- Structural back of a door that slides vertically and wraps round a robot's end.
- Datum: the robot's upright axis, and the height midway between the door's upper and lower sliders, 723.5 above the floor when shut; y points out of the doorway.
- Plastic skin outside: screw bosses end at y 225.5, at x ±100, heights -135, 0, 135. Its edges are at -152.5 and 172.5; soft lips, 8 mm high, cap skin and part there.
- Tracks face the door's sides at x ±186. Sliders with their seats at x ±187 take 2.9 mm screws at y 150, heights ±121.5 and ±145.5.
- Rack inside the left side: screws at y 126, heights -139.1, -46.1, 47.9, 140.9.
- Lock bolt, right side: 8 mm high, centred at 141.5, its tip at y 124. It needs 4 mm of play above and below.
- Nothing may reach inward of y 117, where the lock's body and an end sensor stand.
- The door slides 295 mm down to open. Inward of y 171 its path lies between two plates, at heights 161.5 and -456.5.
- Loads: 72 N at the rack; 500 N on the bolt if forced.
- 2,000 a year.

The skin alone would flex, and the sliders, rack and lock need true positions, so a metal U carries them all. I use 1.5 mm 5052, laser cut flat with every hole, then rolled at two corners to 50 mm inside radius so that it follows the skin's round corners.

The legs' inner faces are at x ±187, 1 mm clear of the tracks, and run in to y 119. They are 317 mm high. The bow between them is 325 mm, to end level with the skin.

The bolt enters an open notch in the right leg's edge, 7 mm deep and 16 high. A forced door puts 500 N on 5 x 1.5 mm of edge, 67 MPa. The 9 mm of leg left above the notch bends at about 110 MPa. Both are below the sheet's yield of some 190.

The part in OpenSCAD (millimetres):

```openscad
// Upper inner panel, drawn about the robot's upright axis with z from the floor: the brief's height 0 is z = 723.5.

$fn = 96;
eps = 0.01;

WIDTH = 406;
LENGTH = 476;
SILL_Z = 264;
FLOOR_T = 3;
TOP_Z = 885;
FLOOR_TOP = SILL_Z + FLOOR_T;
FRAME_L = TOP_Z - FLOOR_TOP;
RISER_Y = 171;
DOOR_TRAVEL = 295;
PINION_Y = 98;
PINION_Z = 576;

// the upper door: from and to over its lips, side of the rack
DOOR_LOW = 563;
DOOR_HIGH = 904;
RACK_SIDE = -1;

LEG_X = 187;
LEG_Y = 119;
INNER_Y = 224;
INNER_T = 1.5;
INNER_H = 317;
INNER_R = 50;
DOOR_BOSS_X = 100;
DOOR_BOSS_ZS = [-135, 0, 135];
LIP_H = 8;
LEG_STEP = RISER_Y + 1.5;
TRACK_Y = 150;
SHOE_L = 32;
SHOE_SCREW = 12;
BUFFER_H = 12;
SHOE_Z = (FRAME_L - DOOR_TRAVEL - SHOE_L) / 2 - BUFFER_H;
MODULE = 1.5;
PINION_TEETH = 24;
PITCH = PI * MODULE;
PITCH_R = MODULE * PINION_TEETH / 2;
RACK_OFFSET = 31.5 * PITCH;
RACK_SCREW_Y = 10;
RACK_SCREW_ZS = [-140, -47, 47, 140];
BOLT_H = 8;
BOLT_Z = 20;
BOLT_THROW = 7;
BOLT_PLAY = 4;
NOTCH_R = 1;
SCREW_D = 3.4;
SIDES = [-1, 1];

door_middle = PINION_Z + DOOR_TRAVEL / 2;
rack_middle = PINION_Z + RACK_OFFSET;
low = door_middle - INNER_H / 2;

// The area inside the bent sheet, grown by t, from y = start to the back.
module bow(t, start) {
    hull() {
        for (side = SIDES)
            translate([side * (LEG_X - INNER_R), INNER_Y - INNER_R])
                circle(INNER_R + t, $fn = 240);
        translate([-LEG_X - t, start])
            square([2 * (LEG_X + t), 1]);
    }
}

module folded() {
    translate([0, 0, door_middle])
        linear_extrude(FRAME_L, center = true)
            difference() {
                bow(INNER_T, LEG_Y);
                bow(0, LEG_Y - eps);
            }
}

// The bow ends with the skin, under the lips.
module side_outline() {
    polygon([
        [LEG_STEP, low],
        [LEG_Y - eps, low],
        [LEG_Y - eps, low + INNER_H],
        [LEG_STEP, low + INNER_H],
        [LEG_STEP, DOOR_HIGH - LIP_H],
        [LENGTH, DOOR_HIGH - LIP_H],
        [LENGTH, DOOR_LOW + LIP_H],
        [LEG_STEP, DOOR_LOW + LIP_H]
    ]);
}

module screw_hole() {
    translate([0, 0, -eps])
        cylinder(d = SCREW_D, h = INNER_T + 2 * eps);
}

module leg_hole(side, y, z) {
    translate([side * LEG_X, y, z])
        rotate([0, side * 90, 0])
            screw_hole();
}

module door_bosses() {
    for (side = SIDES, z = DOOR_BOSS_ZS)
        translate([side * DOOR_BOSS_X, INNER_Y, door_middle + z])
            rotate([-90, 0, 0])
                screw_hole();
}

// Where the shoes, and on one side the rack, are screwed to the legs.
module leg_screws() {
    for (side = SIDES, i = SIDES, j = SIDES)
        leg_hole(side, TRACK_Y, door_middle + i * SHOE_Z + j * SHOE_SCREW);
    for (z = RACK_SCREW_ZS)
        leg_hole(RACK_SIDE, PINION_Y + PITCH_R + RACK_SCREW_Y, rack_middle + z);
}

// the bolt's notch, in the leg away from the rack
module bolt_notch() {
    translate([-RACK_SIDE * WIDTH / 2, LEG_Y, TOP_Z - BOLT_Z])
        rotate([90, 0, 90])
            linear_extrude(WIDTH, center = true)
                offset(r = NOTCH_R)
                    square([2 * (BOLT_THROW - NOTCH_R), BOLT_H + 2 * (BOLT_PLAY - NOTCH_R)], center = true);
}

difference() {
    intersection() {
        folded();
        rotate([90, 0, 90])
            linear_extrude(2 * WIDTH, center = true)
                side_outline();
    }
    door_bosses();
    leg_screws();
    bolt_notch();
}
```
